Top of an outrunner motor that turns a drone's two-blade rotor. It joins shaft, magnet ring and blades. Heights are from the motor's mounting face, on its axis.

- Shaft: 3.994 mm, ground; its top end is at 21 mm.
- Steel magnet ring: bore 30.2, outside 32 mm, top edge at 19.4 mm. It must run true, since the air gap is 0.25 mm.
- Bearing: the upper inner ring's face is at 15.4 mm, 0.8 mm deep in a fixed tube with a 7.6 mm mouth. A wave washer of 4.1 x 5.6 mm, 0.5 mm high when fitted, must be pressed on it.
- Windings reach 17.0 mm.
- Blades: two pivots 11 mm from the axis, standing on a face at 21 mm, each held by an M2.5 screw from above.
- Load: 13 N of lift, 0.3 N m, and 280 N outward from each blade, shared with a bridge over them.
- 6,000 rpm, rain; 80,000 a year.

With an air gap of 0.25 mm, shaft bore and ring seat must share one axis. I turn the bell from 6061-T6 and cut bore, hub and spigot in one chucking.

The windings end at 17.0 mm and the blades stand at 21, so the plate lies between 17.4 and 21 mm. Its 3.6 mm give the M2.5 threads enough depth for their share of the blades' pull. A 5.6 mm hub reaches down through the tube's mouth to 15.9 mm, where it presses the washer. It also lengthens the shaft's seat to 5.1 mm. The bore is 3.97 mm, a press fit.

The magnet ring is pressed on a 2 mm spigot of 30.28 mm, with a 0.3 mm lead-in. A groove above it marks the joint. The part is anodised against the rain.

CAD program (OpenSCAD, mm):

```openscad
// Motor bell.

$fn = 96;

MOTOR_D = 32;
MOTOR_H = 21;
TUBE_TOP = 16.2;
RING_BORE = 30.2;
RING_TOP = 19.4;
BELL_UNDER = 17.4;
LIP = 0.8;
PIVOT_R = 11;
WASHER_T = 0.5;
EDGE = 0.3;
PRESS = 0.03;
RING_PRESS = 0.08;
GROOVE_W = 0.6;
GROOVE_DEPTH = 0.5;
SHAFT_D = 4;
HUB_D = 5.6;
HUB_FOOT = TUBE_TOP - LIP + WASHER_T;
eps = 0.01;

module motor_bell() {
    r = MOTOR_D / 2;
    spigot = (RING_BORE + RING_PRESS) / 2;
    bore = (SHAFT_D - PRESS) / 2;

    difference() {
        rotate_extrude()
            polygon([
                [bore, HUB_FOOT],
                [HUB_D / 2, HUB_FOOT],
                [HUB_D / 2, BELL_UNDER],
                [spigot - EDGE, BELL_UNDER],
                [spigot, BELL_UNDER + EDGE],
                [spigot, RING_TOP],
                [r - GROOVE_DEPTH, RING_TOP],
                [r - GROOVE_DEPTH, RING_TOP + GROOVE_W],
                [r, RING_TOP + GROOVE_W],
                [r, MOTOR_H - EDGE],
                [r - EDGE, MOTOR_H],
                [bore, MOTOR_H]
            ]);

        for (a = [0, 180])
            rotate([0, 0, a])
                translate([PIVOT_R, 0, BELL_UNDER - eps])
                    cylinder(d = 2.5, h = MOTOR_H - BELL_UNDER + 2 * eps);
    }
}

motor_bell();
```
